Two cast metal half-shells of an optical module meet in a flat joint, and radio noise leaks along it beside the nose. Please design the seal for one side.

One shell has a straight groove for it, 0.7 wide, 0.48 deep and 28.4 long. Small nibs in its walls narrow it to 0.5 at three places, to hold the seal during assembly. The other shell is flat and closes metal to metal, so whatever lies in the groove must fit inside it. The seal must join the two shells electrically all along and stay springy at 70 °C. Two go into each module: 200,000 a year.

A straight groove wants the cheapest shape there is: round cord, extruded and cut to length, with no mould. The material is silicone filled with nickel-graphite, which conducts and keeps its spring when warm.

The diameter follows from two limits. It has to stand above the groove to be squeezed, yet rubber doesn't shrink, so its section must fit into the closed groove. At 0.6 the cord is pressed to 0.48, a squeeze of 20%. Its area of 0.283 mm² fills 84% of the groove's 0.336 mm², so the shells still close onto metal. Only between the nibs' tips is the section too small, 0.5 × 0.48 = 0.24 mm². The nibs are just 0.6 long, and the surplus there, about 0.01 mm³ at each pair, moves along the groove into the free space on either side. The nibs' 0.5 gap pinches it lightly until then.

It is 28 long, which leaves 0.4 at the ends for the cord to grow as it is pressed.

CAD program (OpenSCAD, mm):

```openscad
// Nose gasket.

$fn = 96;

CORD_D = 0.6;
NOSE_CORD = [31, 7.7, 28];
length = NOSE_CORD[2];

rotate([0, 90, 0])
    cylinder(d = CORD_D, h = length, center = true);
```
